A sensor with an M18 x 1 barrel, reaching 28 mm ahead of its mounting face and held by nuts 24 mm across flats, must see each case before a print head fires. It hangs under the head's flat underside, where the datum is the midpoint of two M4 threads 50 mm apart across the head; an 8 mm thick drip tray hangs from the same screws and reaches 12 mm back from them. The sensor looks forward beneath the tray and must slide 20 mm to either side, since belts run both ways; ink may drip on it, and 200 a year are called for.

One bent strip can do this: a flat part clamped between head and tray by the tray's own screws, and a tab hanging down behind the tray. I cut it by laser from 1.52 mm stainless, which a drip of ink doesn't harm, then fold it once and powder coat it.

The tab stands 60 mm behind the screws, so the sensor's face ends 20 mm short of the tray. The barrel's axis is 23 mm below the head. Tray and sheet together take 9.5 mm, so the barrel looks out 4.5 mm below the tray.

A level slot, 18.4 mm high with its end centres 40 mm apart, gives the 20 mm to each side. The tab is 70 mm wide and 37 mm deep, which leaves nearly 5 mm of metal under the slot and just covers the nut's corners. Its free corners are rounded to 12 mm.

CAD program (build123d, mm):

```python
"""Photocell bracket. It lies under z = 0, with its tab at x = 0."""

from build123d import *

GAUGE_16 = 1.52
T = GAUGE_16
CLEAR = {3: 3.4, 4: 4.5, 5: 5.5, 6: 6.6, 8: 9}  # clearance holes, ISO 273
TRAY_SCREW_X = 108
TRAY_SCREW_PITCH = 50
BRACKET_X, BRACKET_L, BRACKET_W, BRACKET_TAB, BRACKET_R = 48, 72, 70, 37, 12
PHOTOCELL_DROP, PHOTOCELL_LEAD = 23, 20  # upstream of the nozzles, to either side in its slot
ON_FLOOR = (Align.CENTER, Align.CENTER, Align.MIN)
CUT = Mode.SUBTRACT


def grid(pitch, counts=(2, 2), centre=(0, 0)):
    """The points of an even pattern about a centre."""
    return [(centre[0] + (i - (counts[0] - 1) / 2) * pitch[0], centre[1] + (j - (counts[1] - 1) / 2) * pitch[1]) for i in range(counts[0]) for j in range(counts[1])]


def pair_y(pitch, centre=(0, 0)):
    return grid((0, pitch), (1, 2), centre)


TRAY_SCREWS = pair_y(TRAY_SCREW_PITCH, (TRAY_SCREW_X, 0))


def discs(d, z0, z1, points=((0, 0),), mode=Mode.ADD):
    with Locations(*[(x, y, min(z0, z1)) for x, y in points]):
        Cylinder(d / 2, abs(z1 - z0), align=ON_FLOOR, mode=mode)


def holes(d, z0, z1, points=((0, 0),)):
    discs(d, z0, z1, points, CUT)


def folded(plane, line, length, thickness=T):
    """A folded strip: line is the middle of the sheet, with sharp corners; it runs half the length to each side of the plane."""
    with BuildSketch(plane, mode=Mode.PRIVATE) as section:
        with BuildLine():
            FilletPolyline(*line, radius=1.5 * thickness)
        trace(line_width=thickness)
    extrude(section.sketch, amount=length / 2, both=True)


with BuildPart() as p:
    folded(Plane.XZ, [(T / 2, -BRACKET_TAB), (T / 2, -T / 2), (BRACKET_L, -T / 2)], BRACKET_W)
    fillet(p.edges().filter_by(Axis.X).group_by(Axis.Z)[0] + p.edges().filter_by(Axis.Z).group_by(Axis.X)[-1], BRACKET_R)
    with BuildSketch(Plane.YZ):
        with Locations((0, -PHOTOCELL_DROP)):
            SlotCenterToCenter(2 * PHOTOCELL_LEAD, 18.4)  # M18 x 1 sensor
    extrude(amount=T, mode=CUT)
    holes(CLEAR[4], -T, 0, [(x - BRACKET_X, y) for x, y in TRAY_SCREWS])

result = p.part
```
